Two of these guide the lifting column of a welding robot, one from each end of an aluminium block 146 mm high. Datum: the block's end face, on the column's axis.

- Column: hardened and chromed, 39.98 mm. It slides up to 429 mm at 250 mm/s and does not turn.
- Block: bore 50 mm, right through. Grease is pressed into the room between the two bushes.
- Wiper ring for the outer end: 40 x 48 x 5.
- Room outside the end face: 84 mm across and 30 mm high.

Side load is about 2 kN per bush: 25 kg of lift, centred 0.3 m above the block's middle and thrown sideways at up to 20 m/s². Grinding dust and spatter settle on the column. A loose fit would show at the torch. Two per robot make 400 a year.

Phosphor bronze runs well on hardened chrome with grease. The bush is turned from tube, with outside seat and bore in one chucking so that they are concentric.

It reaches 55 mm into the block. Two of them leave 146 - 110 = 36 mm between their ends as a grease store. The 5 mm of bore in the flange, under the wiper, is not squeezed by the block and stays wider, so only the 55 mm in the block carry: 2 kN gives 2,000/(40×55) = 0.9 MPa.

The seat is 50.08 mm in a 50 mm bore, a press fit that needs no screws. Pressing closes the bore by about 0.05 mm, so it is turned to 40.06 mm and ends at 40.01 mm. That leaves 0.03 mm of play on the column.

A flange 78 mm across and 10 mm thick stops the bush at the block's face. Its outer half is bored to 48 mm, 5 mm deep, in a second chucking. The wiper sits there and cleans the column before it enters the bronze.

CAD program (CadQuery, mm):

```python
"""Column bush. Pressing closes its bore by 0.05; z = 0 is the underside of its flange."""

import cadquery as cq

LEAD = 0.5  # lead-in chamfer
COLUMN_D = 40
BUSH_OD, BUSH_L, BUSH_FLANGE, BUSH_FLANGE_T, BUSH_PRESS, WIPER_D, WIPER_W = 50, 55, 78, 10, 0.08, 48, 5

barrel = (
    cq.Workplane("XY")
    .circle((BUSH_OD + BUSH_PRESS) / 2)
    .extrude(-BUSH_L)
    .faces("<Z").edges().chamfer(LEAD)
)
flange = (
    cq.Workplane("XY")
    .circle(BUSH_FLANGE / 2)
    .extrude(BUSH_FLANGE_T)
    .edges("%CIRCLE").chamfer(LEAD)
)

# Bore with the wiper's seat in the flange
result = (
    barrel.union(flange)
    .faces(">Z").workplane(origin=(0, 0, 0))
    .cboreHole(COLUMN_D + 0.06, WIPER_D, WIPER_W)
    .edges(cq.selectors.RadiusNthSelector(0)).chamfer(LEAD)
    .faces(">Z").edges(cq.selectors.RadiusNthSelector(0)).chamfer(LEAD)
)
```
